Two tapered roller bearings carry a short shaft in a robot's wrist, and they have to run with a light preload that stays put. This ring goes between their inner rings.

The shaft is 20 mm. Measured from the inner end of the first inner ring, the second begins 7 mm further on when the preload is right; the exact figure differs by hundredths from one set to the next. The small ends of the inner rings face each other, and rollers begin at 28 mm diameter. The housing between the outer rings is 32 mm in bore. An M5 screw in the shaft's end clamps the whole stack with about 8 kN. The ring turns with the shaft, in grease. 150 a year.

Without a ring the end screw's 8 kN would go straight through the rollers. With one, the screw can be pulled tight, and the ring's length alone sets the preload.

So length is what counts. The ring is turned from C45 bar to a little over 7 mm and ground to suit each bearing set, with both faces parallel. The bore is 20.2 mm, so it slides over the shaft and its faces can settle flat on the bearings. The outside is 25 mm, 1.5 mm short of the rollers all round.

Those sizes leave 170 mm² of face. At 8 kN that is 47 MPa, so plain C45 holds its length without hardening. The edges stay square but for deburring, since a chamfer would only take away bearing face.

The part in CadQuery (millimetres):

```python
"""Cross spacer. It lies between the two inner rings on the shaft, and is ground to the length that gives the bearings their preload when the end screw is tight.
z runs along the shaft from the wrist's centre: the first inner ring ends at z = 52, and the second begins at z = 59."""

import cadquery as cq

BEARING_BORE = 20
BEARING_WIDTH = 12
TILT_X = 42
TRUNNION_X = 71
CROSS_BEARING_XS = (TILT_X - 2, TRUNNION_X - BEARING_WIDTH)

START = CROSS_BEARING_XS[0] + BEARING_WIDTH
LENGTH = CROSS_BEARING_XS[1] - START

result = (
    cq.Workplane("XY", origin=(0, 0, START))
    .circle(25 / 2)
    .circle((BEARING_BORE + 0.2) / 2)
    .extrude(LENGTH)
)
```
